Frame for a 5 V, 60 A mains supply, 50,000 a year. Datum: outer bottom corner; x across, y from the fan end, z up, mm. M3 screws hold its fan end to a cabinet plate, clear of the cover at y 6.4. Ten riveted posts (spigot 4.5, flared to 6) stand at x/y 72.5/228, 81/141, 9/75, 92/31.5, 9/229, 92/231, 45/156, 53/107.5, 20/250, 72.5/250. A spreader brings part of 37 W to the x 0 wall by countersunk M3 screws at y/z 112/27.2, 133.4/27.2, 162/24.4. A 60 mm fan at x/z 44/32.5 blows out through the y 7 wall, on 5 mm countersunk screws at 19/57.5 and 69/7.5. No 12 mm finger may enter. The cover, top at z 65, takes M3 screws at x/z 6.5/59.8 and, on the x 100.4 face, y/z 75/16 and 160/16; it rests there at z 21 and hooks 5.5 mm catches into the wall at y/z 88.6/60.2 and 205.6/60.2.

One folded sheet can carry the board's posts, the spreader, the fan and the cover. I use aluminium 5052-H32, 1.52 mm thick, because the long wall must spread part of the devices' 37 W. A progressive die suits 50,000 a year; inside bends are one thickness.

The floor runs 7 mm past the fan wall as two feet, with 2.5 mm reliefs beside the bend. One has a 3.6 mm hole and the other an 8 x 3.6 mm slot along y. At y 3.4, the slot's front end, an M3 pan head, 2.8 mm in radius, reaches y 6.2 and just clears the cover.

The grille opens about 1,150 mm² in two rings of slots and four 5.8 mm holes, too narrow for a finger. Its 2 mm dish has its slope between the rings, so the die forms whole metal.

The far lip stops at z 21 as the cover's ledge. Tapped collars there and in the fan wall give 2.8 mm of M3 thread. The catch windows are 6.5 x 3 mm.

The model, in FreeCAD:

```python
"""Chassis."""

import math

import FreeCAD as App
import Part
from FreeCAD import Vector

WIDTH, LENGTH, HEIGHT = 101, 255, 65
T, R = 1.52, 1.52                         # chassis: sheet thickness, inside bend radius
CT = 0.61
BEND = T + R
CORNER = 0.8
FRONT = 7
M3 = 3
COLLAR_H = 1.3
FLOOR_W, RELIEF, RELIEF_END = 98.5, 2.5, 11
FOOT_X, FOOT_SLOT = (6.7, 93.5), 8
FOOT_Y, FOOT_HOLE = 3.4, 3.6              # so far forward that an M3 pan head goes down in front of the cover
ROOT_X, FAN_WALL_X, FAN_WALL_TOP, NOTCH_TOP = (13.5, 86), (1.8, 99.4), 63.5, 12
FRONT_SCREW = (6.5, 59.8)                 # x, z
LIP_X, LIP_START, LIP_TOP = WIDTH - CT, 15, 21          # the floor's lip on the far side
LIP_SCREWS = [(y, 16) for y in (75, 160)]               # y, z
CORNER_HOLES, CORNER_D = [(5, 6.8), (5, 56.5), (241, 56.5)], 3.8
VENTS, VENT_D = [(y, 10.8) for y in (69.6, 101.2, *(152.8 + 7.8 * k for k in range(5)))], 3.5
WINDOWS, WINDOW = [(y, 60.2) for y in (88.6, 205.6)], (6.5, 3)
SCREW_Z, SINK_D, SINK_HOLE = 27.2, 6.3, 4.1             # for ISO 7046 M3
SPREADER_SCREWS = [(112, SCREW_Z), (133.4, SCREW_Z), (162, 24.4)]
SINKS = [*SPREADER_SCREWS, (53, SCREW_Z), (191.6, SCREW_Z)]
FAN_X, FAN_Z, FAN_PITCH = 44, 32.5, 50
FAN_SCREWS = [(FAN_X + s * FAN_PITCH / 2, FAN_Z - s * FAN_PITCH / 2) for s in (-1, 1)]
FAN_SINK_D, FAN_SINK_HOLE = 6.6, 5.2
DISH_D, DISH_H = 40.5, 2
RIB, EYE_R, EYE_D = 3.4, 7.4, 5.8
OUTER_SLOTS, INNER_SLOTS = (8, 23.4, 28.1, 1.8), (4, 13.5, 18.7, 2.2)       # count, radii, corner radius
SPIGOT_D = 4.5
FLARE_D = 6
EARTH_POSTS = [(72.5, 228), (81, 141)]
POSTS = [*EARTH_POSTS, (9, 75), (92, 31.5), (9, 229), (92, 231), (45, 156), (53, 107.5)]      # the last two carry the main transformer
BLIND_POSTS = [(20, 250), (72.5, 250)]
X, Y, Z = Vector(1, 0, 0), Vector(0, 1, 0), Vector(0, 0, 1)
GRILLE = Vector(FAN_X, FRONT + T, FAN_Z)  # the fan's centre on the inner face of its wall


def edges_along(shape, axis):
    """The straight edges parallel to the axis."""
    return [
        e for e in shape.Edges
        if isinstance(e.Curve, Part.Line) and abs(e.Curve.Direction.dot(axis)) > 0.999
    ]


def prism(points, direction):
    return Part.Face(Part.makePolygon([*points, points[0]])).extrude(direction)


def bend(centre, out, along, t, r):
    """A quarter bend swept along a vector, from the outward direction round to straight down."""
    c = math.sqrt(0.5)
    mid = (out - Z) * c
    p0, p1 = centre + out * r, centre + out * (r + t)
    p2, p3 = centre - Z * (r + t), centre - Z * r
    profile = Part.Wire([
        Part.LineSegment(p0, p1).toShape(),
        Part.Arc(p1, centre + mid * (r + t), p2).toShape(),
        Part.LineSegment(p2, p3).toShape(),
        Part.Arc(p3, centre + mid * r, p0).toShape(),
    ])
    return Part.Face(profile).extrude(along)


def side(x, start, top):
    """The long wall or the lip, above its bend."""
    wall = Part.makeBox(T, LENGTH - start, top - BEND, Vector(x, start, BEND))
    return wall.makeFillet(CORNER, [e for e in edges_along(wall, X) if e.CenterOfMass.z > top - 1])


def csk_hole(point, direction, hole_d, sink_d):
    """A 90 degree countersunk hole through the sheet."""
    hole = Part.makeCylinder(hole_d / 2, T, point, direction)
    sink = Part.makeCone(sink_d / 2, hole_d / 2, (sink_d - hole_d) / 2, point, direction)
    return hole.fuse(sink)


def slot_ring(count, r0, r1, corner):
    depth = T + DISH_H
    ring = Part.makeCylinder(r1, depth, GRILLE, -Y).cut(Part.makeCylinder(r0, depth, GRILLE, -Y))
    rib = Part.makeBox(r1 - r0 + 2, depth, RIB, GRILLE + Vector(r0 - 1, -depth, -RIB / 2))
    ribs = [rib.rotated(GRILLE, Y, 360 * k / count) for k in range(count)]
    return [s.makeFillet(corner, edges_along(s, Y)) for s in ring.cut(ribs).Solids]


# floor with its two feet
(a, b), edge, root = ROOT_X, LIP_X - BEND, FRONT + BEND
floor = prism([Vector(x, y, 0) for x, y in [
    (BEND, 0), (a - RELIEF, 0), (a - RELIEF, RELIEF_END), (a, RELIEF_END), (a, root), (b, root), (b, RELIEF_END),
    (b + RELIEF, RELIEF_END), (b + RELIEF, 0), (FLOOR_W, 0), (FLOOR_W, LIP_START - RELIEF),
    (edge - 1, LIP_START - RELIEF), (edge - 1, LIP_START), (edge, LIP_START), (edge, LENGTH), (BEND, LENGTH),
]], Z * T)
floor = floor.makeFillet(CORNER, [
    e for e in edges_along(floor, Z) if e.CenterOfMass.y < 1 and e.CenterOfMass.x > BEND + 1
])
foot_hole = Part.makeCylinder(FOOT_HOLE / 2, T, Vector(FOOT_X[0], FOOT_Y, 0))
x, r = FOOT_X[1], FOOT_HOLE / 2
y0, y1 = FOOT_Y, FOOT_Y + FOOT_SLOT - FOOT_HOLE
foot_slot = Part.Face(Part.Wire([
    Part.LineSegment(Vector(x + r, y0, 0), Vector(x + r, y1, 0)).toShape(),
    Part.Arc(Vector(x + r, y1, 0), Vector(x, y1 + r, 0), Vector(x - r, y1, 0)).toShape(),
    Part.LineSegment(Vector(x - r, y1, 0), Vector(x - r, y0, 0)).toShape(),
    Part.Arc(Vector(x - r, y0, 0), Vector(x, y0 - r, 0), Vector(x + r, y0, 0)).toShape(),
])).extrude(Z * T)
# from below
spigots = [csk_hole(Vector(x, y, 0), Z, SPIGOT_D, FLARE_D) for x, y in POSTS + BLIND_POSTS]
floor = floor.cut([foot_hole, foot_slot, *spigots])

# long wall
windows = []
for y, z in WINDOWS:
    window = Part.makeBox(T, *WINDOW, Vector(0, y - WINDOW[0] / 2, z - WINDOW[1] / 2))
    windows.append(window.makeFillet(CORNER, edges_along(window, X)))
corner_holes = [Part.makeCylinder(CORNER_D / 2, T, Vector(0, y, z), X) for y, z in CORNER_HOLES]
vents = [Part.makeCylinder(VENT_D / 2, T, Vector(0, y, z), X) for y, z in VENTS]
# from outside
sinks = [csk_hole(Vector(0, y, z), X, SINK_HOLE, SINK_D) for y, z in SINKS]
long_wall = side(0, 0, HEIGHT).cut([*corner_holes, *vents, *windows, *sinks])
long_bend = bend(Vector(BEND, 0, BEND), -X, Y * LENGTH, T, R)

# lip
lip = side(LIP_X - T, LIP_START, LIP_TOP)
lip_bend = bend(Vector(LIP_X - BEND, LIP_START, BEND), X, Y * (LENGTH - LIP_START), T, R)

# fan wall with its dished grille
x0, x1 = FAN_WALL_X
dish = Part.makeCone(DISH_D / 2 + DISH_H, DISH_D / 2, DISH_H, Vector(FAN_X, FRONT, FAN_Z), -Y)
eyes = [
    Part.makeCylinder(EYE_D / 2, T + DISH_H, GRILLE + Vector(i * EYE_R, 0, k * EYE_R), -Y)
    for i, k in ((1, 0), (0, 1), (-1, 0), (0, -1))
]
fan_wall = prism([Vector(x, FRONT, z) for x, z in [
    (a, BEND), (b, BEND), (b, NOTCH_TOP), (x1, NOTCH_TOP), (x1, FAN_WALL_TOP), (x0, FAN_WALL_TOP),
    (x0, NOTCH_TOP), (a, NOTCH_TOP),
]], Y * T)
fan_wall = fan_wall.makeFillet(CORNER, [e for e in edges_along(fan_wall, Y) if e.CenterOfMass.z > BEND + 1])
fan_sinks = [csk_hole(Vector(x, FRONT, z), Y, FAN_SINK_HOLE, FAN_SINK_D) for x, z in FAN_SCREWS]
fan_wall = fan_wall.fuse(dish).cut(dish.translated(Vector(0, T, 0)))
fan_wall = fan_wall.cut([*slot_ring(*OUTER_SLOTS), *slot_ring(*INNER_SLOTS), *eyes, *fan_sinks])
fan_bend = bend(Vector(a, FRONT + BEND, BEND), -Y, X * (b - a), T, R)

result = floor.fuse([long_bend, long_wall, lip_bend, lip, fan_bend, fan_wall]).removeSplitter()

# tapped collars
screws = [(Vector(FRONT_SCREW[0], FRONT, FRONT_SCREW[1]), Y)]
screws += [(Vector(LIP_X, y, z), -X) for y, z in LIP_SCREWS]
collars = [Part.makeCylinder((M3 + T) / 2, T + COLLAR_H, point, inward) for point, inward in screws]
holes = [Part.makeCylinder(M3 / 2, T + COLLAR_H, point, inward) for point, inward in screws]
result = result.fuse(collars).cut(holes).removeSplitter()

Part.show(result)
```
